This is the beam through the centre section of a 3.9 m wing that comes apart for transport. Datum is the aircraft's middle. The section ends 640 mm to each side. Into each end slides the outer panel's joiner, a 30 mm square tube with 1.5 mm corner radii, 250 mm deep. It is locked by an M5 screw from below, 230 mm in from the end. The pod hangs from ribs at 92 mm each side, and the booms from ribs at 600 mm.

At 3 g each outer panel lifts 281 N, centred 551 mm beyond the end, and the centre section itself lifts 297 N per metre. In the hover each boom lifts up to 264 N instead. Between the skins there is 44 mm of height. Ribs are glued round the beam. 150 a year.

The 3 g case governs. At the pod's rib the panel gives 281 N × 1.10 m and the centre section another 45 N m, 353 N m in all. The hover gives only 264 N × 0.508 m = 134 N m.

I choose a square tube, because the joiner is square and one sliding fit then carries both bending and twist. The inside is 30.4 mm, for 0.2 mm of play a side. With walls of 1.5 mm the outside is 33.4, which leaves room for rib above and below. The section modulus is about 1,850 mm³, so the stress is 190 MPa against some 240 at yield for 6061-T6.

It is extruded to this size, with corners of 3.2 mm outside and 1.7 inside, and sawn to 1,280 mm. The only other work is a 5.5 mm hole through the lower wall, 410 mm each side of the middle. The upper wall, which is in compression, stays whole.

The part in FreeCAD (millimetres):

```python
"""Main spar."""

import FreeCAD as App
import Part
from FreeCAD import Vector

CLEAR = {2: 2.2, 3: 3.4, 4: 4.5, 5: 5.5, 6: 6.6, 10: 10.5}  # clearance holes
CENTRE_HALF = 640
SPAR = 33.4
SPAR_WALL = 1.5
SPAR_R = 3.2
JOINER_LOCK = 230

LOCK_Y = CENTRE_HALF - JOINER_LOCK


def spar_square(size):
    """A square bar whose corners nest in the main spar's."""
    bar = Part.makeBox(size, 2 * CENTRE_HALF, size, Vector(-size / 2, -CENTRE_HALF, -size / 2))
    corners = [e for e in bar.Edges if e.BoundBox.YLength > CENTRE_HALF]
    return bar.makeFillet(SPAR_R - (SPAR - size) / 2, corners)


spar = spar_square(SPAR).cut(spar_square(SPAR - 2 * SPAR_WALL))
for y in (-LOCK_Y, LOCK_Y):
    spar = spar.cut(Part.makeCylinder(CLEAR[5] / 2, SPAR, Vector(0, y, -SPAR)))

result = spar
Part.show(result)
```
